A rod in the leg mechanism of a folding bed needs a fixed point on the bed's centre trolley. This part provides it.

Datum: the middle of a 20 mm square steel tube that runs across the trolley. Its wall is 1.5 mm and its corners are rounded to 3 mm. The rod's M6 pin lies 187 mm outboard of that and 92.5 mm above it, with its axis parallel to the tube. The rod runs beside the part, a washer's thickness away. It swings from nearly level, pointing outboard, to just past upright.

The worst pull is estimated at 420 N, with the rod about 8 degrees past upright. The pin's place matters: 2 mm of error shifts the folded leg's links by up to 4 degrees. The trolley is welded and powder coated as a unit, then used indoors. Two go on each bed, so 6,000 a year.

The upright pull works on a long arm, so the part must grip the tube against twisting. I use a 4 mm plate of S235, stamped in one stroke, with a 20.4 mm wide mouth that drops over the tube. The 0.2 mm of play on each side lets it drop on easily, but also lets it tilt by about 1.6 degrees, which would move the pin by about 6 mm. So the welding jig must hold the plate by its hole while it is welded to three of the tube's faces.

Just above the tube the plate is 40 mm wide. The pull there gives about 83 N m, and on 4 x 40² / 6 = 1,067 mm³ that is 78 MPa. From there an arm rises outboard to the pin. It is about 44 mm deep at its root and tapers towards the 6.5 mm hole, as the bending does.

The die cuts hole and mouth together, so the pin's place depends only on the welding jig. All corners are rounded for the powder coat.

CAD program (CadQuery, mm):

```python
"""Anchor, drawn lying flat: from the middle of the tube x runs outboard and y up; z is the plate's thickness."""

import cadquery as cq

BIG = 25
SMALL = 20
THICK = 4
HOLE = 6.5
PLAY = 0.2
CASTER_H = 100
LOW_BAR_X = 128
LOW_Z = CASTER_H + BIG / 2
ANCHOR_AT = (315, 205)
ANCHOR_X, ANCHOR_Z = ANCHOR_AT[0] - LOW_BAR_X, ANCHOR_AT[1] - LOW_Z
JAW = SMALL / 2 + PLAY  # the anchor sits astride the low cross bar, and is welded to three of its faces
ANCHOR = [(-SMALL, -SMALL / 2, 2), (-JAW, -SMALL / 2, 2), (-JAW, SMALL / 2, 2), (JAW, SMALL / 2, 2), (JAW, -SMALL / 2, 2), (SMALL, -SMALL / 2, 2),
          (SMALL, ANCHOR_Z - 50, 12), (ANCHOR_X + 12, ANCHOR_Z - 12, 10), (ANCHOR_X + 12, ANCHOR_Z + 12, 10), (-SMALL, ANCHOR_Z - 10, 30)]
holes = [(ANCHOR_X, ANCHOR_Z)]

plate = cq.Workplane("XY").polyline([corner[:2] for corner in ANCHOR]).close().extrude(THICK)
for x, y, radius in ANCHOR:
    plate = plate.edges("|Z").edges(cq.selectors.NearestToPointSelector((x, y, THICK / 2))).fillet(radius)

result = plate.faces(">Z").workplane(origin=(0, 0, THICK)).pushPoints(holes).hole(HOLE)
```
